The speed controller in a drone's motor pod gets hot, and the pod is open underneath. One part should close the pod and carry the heat away into the air from the rotor.

Datum: the pod's axis, and the plane of the lower ends of two M3 standoffs on which the part is screwed. They stand 20 mm either side of the axis, across the arm's branch. The pod's underside is 0.5 mm above that plane and has a 54 mm opening in a flat 60 mm across.

The controller, 45 mm along the branch and 25 mm across it, lies on the part over a 1 mm thermal pad. Rainwater drips down from the rims of four 13 mm holes, centred 12.6 mm along and 18.7 mm across from the axis, and has to get out. The pod also breathes here.

It comes off for repairs in the field. 1,600 a year.

A flat aluminium disc does both jobs: it covers the opening and spreads the controller's heat over its whole face. I cut it by laser from 0.8 mm 5052-H32 and anodise it black, which helps it to radiate and keeps off corrosion. There is nothing to bend and no die to pay for.

At 60 mm across it overlaps the 54 mm opening by 3 mm all round. It is held only by the standoffs, through two 3.4 mm holes, so it stays half a millimetre clear of the pod. It cannot rattle on the thin sheet, and the gap lets air and water through as well.

Four 5 mm holes lie 12 mm along and 18 mm across from the axis, under the middles of the 13 mm holes. Water off those rims lands 3 to 5 mm outside mine, and runs out through them or the gap. Their inner edges are 15.5 mm from the branch's line and the controller ends at 12.5, so the thermal pad keeps its full seat. Two screws free the cap, and the controller comes down with it.

CAD program (build123d, mm):

```python
"""Pod cap. Closes the pod from below and cools the speed controller. It hangs on the standoffs, half a millimetre clear of the pod."""

from build123d import *

CLEAR = {3: 3.4, 4: 4.5}
CAP_D = 60
CAP_T = 0.8
CAP_VENT_D = 5
CAP_VENTS = (24, 36)
POST_SPACING = 40
DOWN = (Align.CENTER, Align.CENTER, Align.MAX)


def corners(width, length):
    return [(sx * width / 2, sy * length / 2) for sx, sy in ((1, 1), (-1, 1), (-1, -1), (1, -1))]


POD_POSTS = [(0, side * POST_SPACING / 2) for side in (1, -1)]

with BuildPart() as cap:
    Cylinder(CAP_D / 2, CAP_T, align=DOWN)
    with Locations(POD_POSTS):
        Hole(CLEAR[3] / 2)
    with Locations(corners(*CAP_VENTS)):
        Hole(CAP_VENT_D / 2)

result = cap.part
```
